The wearer of a powered suit must be able to stop it with a gloved hand or a flat palm, without looking. This part is what the hand hits on a small control box. Heights are from the circuit board's face, positions from the switch's axis.

- The switch's top is at 5.1 mm and takes 5 N.
- The case's ceiling is at 6.4 mm and its outside at 8.4 mm. Its opening is 18.6 mm square with 5.8 mm corners.
- Two posts, under 5 mm thick, stand 15 mm out on one diagonal. A neighbouring key's round skirt, 8.4 mm across, stands 16 mm out on the other.
- The opening must be sealed against rain and dust (IP55).
- A lamp on the board must show through.
- It goes in from inside and can't be pulled out.
- The switch may not be pressed at rest.
- 1,000 a year.

One piece of translucent silicone serves as button, seal, return spring and lamp window. It is pressed in a simple mould.

The button is 18 mm square, 0.3 mm smaller all round than its opening, and stands about 2.6 mm above the case. A palm laid on the box therefore reaches it before anything else.

Below the case it widens to a skirt 20.4 mm square, which can't pass the opening. The skirt is 7.2 mm high in a gap of 6.4 mm. Board and case squeeze it by 11%, and that seals the hole without a separate gasket. The button's corners have a radius of 7 mm and the skirt's 8.2 mm, so that the skirt misses the posts by at least 1.4 mm and the neighbouring key's skirt by about 0.8 mm. Corners that followed an opening with 5.8 mm corners would leave only 0.15 mm between the two skirts, and squeezed silicone can bulge by more than that, so they could touch. The case's designer is asked to round the opening's corners to 7.3 mm to match, before the key's mould is made. At 5.8 mm the skirt would overlap them by only 0.15 mm, too little to seal; at 7.3 mm it overlaps the opening by about 0.8 mm all round.

Inside, a 4 mm plunger hangs from the 2 mm top. Once the skirt is squeezed it ends 0.4 mm above the switch, so the switch is free at rest but opens early in the stroke. The hollow round the plunger lets the top give way and the light through.

The model, in FreeCAD:

```python
"""Stop key. It stands proud of the case, so that a flat palm works it.
z = 0 is the back of the control box; the circuit board's face lies at z = 13.6."""

import math
import FreeCAD as App
import Part
from FreeCAD import Vector

DRAFT = 1
BOARD_T = 1.6
REMOTE_HEIGHT = 22
REMOTE_WALL = 2
KEY_SIZE = 18
KEY_CORNER = 7  # keeps the skirt clear of the neighbouring key's; the opening's corners must be 7.3 to match
KEY_PROUD = 3
REMOTE_BOARD_Z = 12


def tan(angle):
    return math.tan(math.radians(angle))


def inset(outline, depth):
    """The outline that lies depth inside this one."""
    width, height, radius = outline
    return width - 2 * depth, height - 2 * depth, radius - depth


def rounded(outline, z):
    """A wire at height z from an outline (width, height, corner radius)."""
    width, height, radius = outline
    x, y = width / 2 - radius, height / 2 - radius
    arcs = []
    for u, v, start in ((1, -1, -90), (1, 1, 0), (-1, 1, 90), (-1, -1, 180)):
        angles = [math.radians(start + turn) for turn in (0, 45, 90)]
        arcs.append([Vector(u * x + radius * math.cos(a), v * y + radius * math.sin(a), z) for a in angles])
    edges = []
    for before, arc in zip(arcs[-1:] + arcs, arcs):
        edges.append(Part.LineSegment(before[2], arc[0]).toShape())
        edges.append(Part.Arc(*arc).toShape())
    return Part.Wire(edges)


def drafted(outline, start, end, angle=DRAFT):
    """An outline drawn from z = start to end, narrowing on the way."""
    narrowed = inset(outline, abs(end - start) * tan(angle))
    return Part.makeLoft([rounded(outline, start), rounded(narrowed, end)], True, True)


def peg(x, y, d, start, end, angle=DRAFT / 2):
    """A boss or cored hole of diameter d at z = start, narrowing toward end."""
    length = abs(end - start)
    return Part.makeCone(d / 2, d / 2 - length * tan(angle), length, Vector(x, y, start), Vector(0, 0, end - start))


BOARD_TOP = REMOTE_BOARD_Z + BOARD_T
CASE_CEILING = REMOTE_HEIGHT - REMOTE_WALL
KEY_OUTLINE = (KEY_SIZE, KEY_SIZE, KEY_CORNER)
KEY_TOP, KEY_SKIRT, KEY_GAP = REMOTE_HEIGHT + KEY_PROUD, 1.2, 0.4
STOP_SWITCH = 5.1
KEY_SQUEEZE = 0.4  # at each end of a key's skirt, 11% in all, which seals its hole in the case
KEY_FOOT, KEY_SHOULDER, PLUNGER = BOARD_TOP - KEY_SQUEEZE, CASE_CEILING + KEY_SQUEEZE, BOARD_TOP + KEY_GAP + KEY_SQUEEZE


def stop_key_body():
    cap = drafted(KEY_OUTLINE, CASE_CEILING, KEY_TOP, 2)
    cap = cap.makeFillet(1.5, [e for e in cap.Edges if e.CenterOfMass.z > KEY_TOP - 0.01])
    skirt = drafted(inset(KEY_OUTLINE, -KEY_SKIRT), KEY_FOOT, KEY_SHOULDER)
    return cap.fuse(skirt).removeSplitter()


def stop_key_hollow():
    lower = drafted(inset(KEY_OUTLINE, 0.2), KEY_FOOT, CASE_CEILING - KEY_SKIRT)
    upper = drafted(inset(KEY_OUTLINE, 1.5), CASE_CEILING - KEY_SKIRT, KEY_TOP - 2)
    hollow = lower.fuse(upper).removeSplitter()
    return hollow.cut(peg(0, 0, 4, KEY_TOP, PLUNGER + STOP_SWITCH, 2))


body = stop_key_body()
hollow = stop_key_hollow()

result = body.cut(hollow).removeSplitter()
Part.show(result)
```
